Please design the connecting rod of an oil-free air cylinder of 80 mm bore. There is no wrist pin: the rod carries the piston rigidly and rocks 4.1 degrees each way.

Datum is the crank bearing's centre. The bearing is 62 mm outside and 12 mm wide. It comes already pressed on its crank, so it has to enter along the shaft and then be held tight. A counterweight turns 7.5 mm outboard of the middle plane, and a housing wall stands 10 mm inboard. A tool reaches in from the side, square to the shaft, below the bearing.

At the top, a seal of 60 mm bore and 1.1 mm floor sits with its underside 136.2 mm from the datum. A cap 76 mm across clamps it with a central M6 countersunk screw, and needs a firm seat 137.2 mm up.

Peak push is 4.0 kN at 1,400 rpm. 6,000 a year, two in each pump.

The bearing can't be pressed in once it is on the crank, so the eye is split by a 1.5 mm slit and pinched by one M5 screw, 39.5 mm below its centre. One piece is enough; a bolted bearing cap would add a joint and a second screw.

The rod is die-cast in A380 aluminium. The eye is 13 mm wide, which leaves 1 mm to the counterweight. The shank is 24 x 13 mm with a pocket 4.5 mm deep in each side. About 168 mm² remain, so 4.0 kN gives 24 MPa, and the walls stay even for casting.

The head is dished to save weight. The piston cap bears on a middle boss and an outer ring, both at 137.2 mm. The ring is 59.6 mm across and centres the seal. It stands 1.0 mm above the seal's seat, so a 1.1 mm floor is squeezed by 0.1 mm. These faces are machined from the bored eye, as they set the piston's top clearance.

The model, in CadQuery:

```python
"""Rod. The cap bears on the middle boss and on the ring round it; these and the cup's seat are faced from the eye."""

import math
import cadquery as cq

THROW = 10
TOP_GAP = 0.8
STOCK = 0.5
TOWER_Z = 121
SPACER_H = 33
ROD_BEARING = (40, 62, 12)
CAP_T = 6
CUP_ID = 60
CAP_SEAT = 1
PLATE_Z = TOWER_Z + SPACER_H
ROD_TOP = PLATE_Z - TOP_GAP - THROW - CAP_T - CAP_SEAT


def spin(points):
    """Revolves points (radius, place along the axis) about z."""
    return cq.Workplane("XZ").polyline(points).close().revolve(360, (0, 0, 0), (0, 1, 0))


EYE_W, PINCH_Z, EAR_W, SLIT, HEAD_R = 13, -39.5, 20, 1.5, 38
SEAT_Z, CUP_SPIGOT = ROD_TOP + CAP_SEAT, CUP_ID / 2 - 0.2
ROD_DISH = [(0, ROD_TOP - 13.5), (1.8, ROD_TOP - 13.5), (2.3, SEAT_Z + STOCK), (6.5, SEAT_Z + STOCK), (7.5, ROD_TOP - 13), (10, ROD_TOP - 13), (26, ROD_TOP - 3), (27, SEAT_Z + STOCK),
            (CUP_SPIGOT + 0.3, SEAT_Z + STOCK), (CUP_SPIGOT + STOCK, ROD_TOP + STOCK)]


def eye_outline(plane, inset=0.0):
    """Draws the eye with its stem and ears, all sides moved in by the inset."""
    r, stem, ear = ROD_BEARING[1] / 2 + 5 - inset, 12 - inset, EAR_W / 2 - inset
    top, bottom = ROD_TOP - 14 - inset, PINCH_Z - 6 + inset
    stem_z, ear_z = math.sqrt(r**2 - stem**2), -math.sqrt(r**2 - ear**2)
    return (
        plane.moveTo(stem, top)
        .lineTo(stem, stem_z)
        .threePointArc((r, 0), (ear, ear_z))
        .lineTo(ear, bottom)
        .lineTo(-ear, bottom)
        .lineTo(-ear, ear_z)
        .threePointArc((-r, 0), (-stem, stem_z))
        .lineTo(-stem, top)
        .close()
    )


def rod_casting():
    draft = EYE_W / 2 * math.tan(math.radians(1.5))
    half = eye_outline(eye_outline(cq.Workplane("YZ")).workplane(offset=EYE_W / 2), draft).loft(ruled=True)
    pocket = (
        cq.Workplane(cq.Plane((EYE_W / 2, 0, 79), (0, 1, 0), (-1, 0, 0)))
        .placeSketch(cq.Sketch().rect(16, 84).vertices().fillet(6))
        .extrude(4.5, taper=5)
    )
    head = spin([*ROD_DISH, (HEAD_R, ROD_TOP + STOCK), (HEAD_R, ROD_TOP - 3), (33, ROD_TOP - 4), (11, ROD_TOP - 18), (0, ROD_TOP - 19)])
    return half.cut(pocket).mirror("YZ", union=True).union(head)


facing_cut = spin([(0, SEAT_Z), (CUP_SPIGOT, SEAT_Z), (CUP_SPIGOT, ROD_TOP), (HEAD_R + 1, ROD_TOP), (HEAD_R + 1, SEAT_Z + 1), (0, SEAT_Z + 1)])
bearing_bore = cq.Workplane("YZ").circle(ROD_BEARING[1] / 2).extrude(10, both=True)

# Threads stand at their major diameter; a blind one has its core hole three pitches deeper.
cap_thread = cq.Workplane("XY", origin=(0, 0, SEAT_Z)).circle(6 / 2).extrude(-13)
cap_core = cq.Workplane("XY", origin=(0, 0, SEAT_Z)).circle((6 - 1) / 2).extrude(-(13 + 3 * 1))
pinch_clearance = cq.Workplane("XZ", origin=(0, 0, PINCH_Z)).circle(5.5 / 2).extrude(EAR_W / 2 + 0.5)
pinch_thread = cq.Workplane("XZ", origin=(0, 0, PINCH_Z)).circle(5 / 2).extrude(-(EAR_W / 2 + 0.5))
slit = cq.Workplane("XY", origin=(0, 0, -60)).box(20, SLIT, 60, centered=(True, True, False))

result = (
    rod_casting()
    .cut(facing_cut)
    .cut(bearing_bore)
    .cut(cap_thread)
    .cut(cap_core)
    .cut(pinch_clearance)
    .cut(pinch_thread)
    .cut(slit)
)
```
